- Needed: 1,200 a year, four in each robot arm, two at the waist and two at the shoulder.
- Task: bring an overrunning joint to rest when a steel slide is driven against it.
- It lies in one end of a curved pocket: radii 71 to 88 mm about the joint, 180° long, corners of 6 mm radius. From floor to cover there are 24.7 mm.
- The slide takes the middle 50° and pushes with a flat end that spans nearly the whole pocket section.
- The slide may move 27° at most.
- Waist: 133 J, force on the casting below 9.5 kN.
- Shoulder: 103 J while a weight of 142 N m keeps pushing, force below 12 kN.
- Indoors, up to 40 °C, some grease. Overruns are rare.

Rubber-like material changes shape but hardly loses volume, so a block that filled the pocket could not shorten. This one is 13 mm wide and 19 mm high in a room of 17 x 24.7 mm, and bulges into the rest.

It takes all 65° between pocket end and slide, 92 mm along its middle, for the longest stroke. Polyurethane of 55 Shore D pushes back with about 1 MPa per percent of squeeze, which makes 267 N/mm. The waist's 133 J then ends at 32 mm and 8.4 kN. The shoulder, with its weight, ends at 35 mm and 9.4 kN, or 24.6° of the 27°. There the block fills 97% of its room, so little is left; a drop test must confirm the stiffness.

The outer face follows the pocket's 88 mm wall, and the 6 mm radius at one end of it fits the pocket's corner. The other end is square, to meet the slide flat. It is milled from plate, which needs no mould.

The model, in CadQuery:

```python
"""Stop buffer."""

import math
import cadquery as cq


def polar(r, degrees):
    return r * math.cos(math.radians(degrees)), r * math.sin(math.radians(degrees))


POCKET_R = (71, 88)
POCKET_CORNER = 6
BUFFER_ANGLE = 65
BUFFER_W = 13
BUFFER_T = 19


def buffer(outer, width, angle, corner, thickness):
    """It lies with its rounded end at angle 0."""
    inner = outer - width
    return (
        cq.Workplane("XY")
        .moveTo(inner, 0)
        .lineTo(outer, 0)
        .threePointArc(polar(outer, angle / 2), polar(outer, angle))
        .lineTo(*polar(inner, angle))
        .threePointArc(polar(inner, angle / 2), (inner, 0))
        .close()
        .extrude(thickness)
        .edges("|Z")
        .edges("<Y")
        .fillet(corner)
    )


result = buffer(POCKET_R[1], BUFFER_W, BUFFER_ANGLE, POCKET_CORNER, BUFFER_T)
```
